A 1 mm braided cord curls a mechanical finger, and at the middle joint it takes one full turn round this wheel, so that it pulls at 6 mm from the axis whatever the bend. Take the joint's mid-plane as datum. The wheel turns freely on a 3.9 mm pin, between two 15 mm drums whose faces are 1.45 mm to each side. Each drum's 4 mm bore opens towards the wheel in a countersink 1.5 mm deep and 7 mm across. The pin goes in last, through drums and wheel together, when the wheel can no longer be reached. The cord pulls with up to 20 N, and the joint bends by up to 110°. It runs dry and should look clear. Eighty are needed a year.

With the cord's centre 6 mm from the axis and a cord 1 mm thick, the rim is 11 mm across. It is plain: the two drums stand 2 mm above it on each side and keep the cord on, so no groove is needed. Its 2.5 mm width takes the two strands of a full turn side by side and leaves 0.2 mm to each drum.

The wheel would drop out of line before the pin is in. A cone 1 mm high on one face, 6.8 mm at its base, sits in a drum's countersink and holds it near the axis. The opposite end of the bore has a small lead-in.

It is turned from clear acrylic rod, with cone, rim and reamed 4 mm bore in one chucking. At full bend the cord loads it with 2 × 20 × sin 55° = 33 N, about 3 MPa on the pin.

The model, in build123d:

```python
"""Middle sheave."""

from collections import namedtuple
from build123d import *

PIN_PLAY = 0.1  # off each pin and peg
LEAD_IN = 0.3  # chamfer on pins, rods and holes
Hinge = namedtuple("Hinge", "pin back palm nose gap hub drum sheave behind ahead")
MIDDLE = Hinge(4, 11, 9, 12, 0.6, 7, 7.5, 5.5, 13.5, 18)
SHEAVE_W = 2.5
SHEAVE_CONE, SHEAVE_CONE_RIM = 1, 1.5  # lies in a drum's countersink, and keeps the sheave in line until the pin is in


def cone_base(hinge):
    return hinge.pin + 2 * (SHEAVE_CONE_RIM - PIN_PLAY)


hinge = MIDDLE

with BuildPart() as wheel:
    Cylinder(hinge.sheave, SHEAVE_W)
    with Locations((0, 0, SHEAVE_W / 2)):
        Cone(cone_base(hinge) / 2, cone_base(hinge) / 2 - SHEAVE_CONE, SHEAVE_CONE, align=(Align.CENTER, Align.CENTER, Align.MIN))
    Hole(hinge.pin / 2)
    chamfer(wheel.edges().group_by(Axis.Z)[0].sort_by(SortBy.RADIUS)[0], LEAD_IN)

result = wheel.part
```
